To fold a drone's arm, the operator draws back a sprung pin hidden inside the arm's 14 mm tube, and needs something to pull it by with a thumb, gloved or wet. The pin is 3.9 mm across, lies 3 mm below the tube's axis and has an M2 thread straight across it; it travels 4.6 mm along the tube against 3.2 to 5.3 N. The way to it from below is a slot 4.76 mm wide in the tube and one 4.3 mm wide in the liner behind, the ground is 17 mm below the axis, and cheeks 14.2 mm apart flank the tube nearby. Quantity: 1,200 a year.

A thumb pad outside and a stem through the slots do the job in one piece. It is PA12, printed from powder with the stem upright, which keeps the stem round.

The stem is 4 mm across, so it has 0.15 mm of play each side in the liner's slot. Its end is hollowed to the pin's 3.9 mm and rises 0.5 mm past the pin's underside. That saddle keeps the pad in line with the tube, which a single screw wouldn't. An M2 screw comes up through pad and stem into the pin, its head sunk 1.5 mm into the pad.

The pad is 11 x 7 mm and 3.5 mm high. It runs 0.3 mm clear of the tube and fits between the cheeks with 3.6 mm on each side. Its underside is 10.8 mm below the axis, so it clears the ground by 6.2 mm. Two grooves across it, 0.6 mm deep, give the thumb a grip against the 5.3 N.

The part in CadQuery (millimetres):

```python
"""Lock slider."""

import cadquery as cq

TUBE_D = 14
LOCK_Z = -3
LOCK_D = 3.9
SLIDER_STEM = 4
SLIDER_PAD = (11, 7, 3.5)
SLIDER_SEAT = -9.3
PLAY = 0.3  # between printed pieces
M2_HEAD_ROOM = 4.4

length, width, height = SLIDER_PAD
top = -TUBE_D / 2 - PLAY

slider = (
    cq.Workplane("XY", origin=(0, 0, top - height))
    .box(length, width, height, centered=(True, True, False))
    .edges("|Z")
    .fillet(2)
)
stem = (
    cq.Workplane("XY", origin=(0, 0, top))
    .circle(SLIDER_STEM / 2)
    .extrude(LOCK_Z - LOCK_D / 2 - top + 0.5)
)
lock = (
    cq.Workplane("YZ", origin=(0, 0, LOCK_Z))
    .circle(LOCK_D / 2)
    .extrude(length / 2, both=True)
)
grooves = (  # grooves for the thumb
    cq.Workplane("XY", origin=(0, 0, top - height))
    .rarray(length - 3.4, 1, 2, 1)
    .rect(1, width)
    .extrude(0.6)
)
slider = slider.union(stem).cut(lock).cut(grooves)
slider = (
    slider.faces("<Z")
    .workplane(origin=(0, 0, top - height))
    .cboreHole(2 * 1.1, M2_HEAD_ROOM, SLIDER_SEAT - top + height)
)

result = slider
```
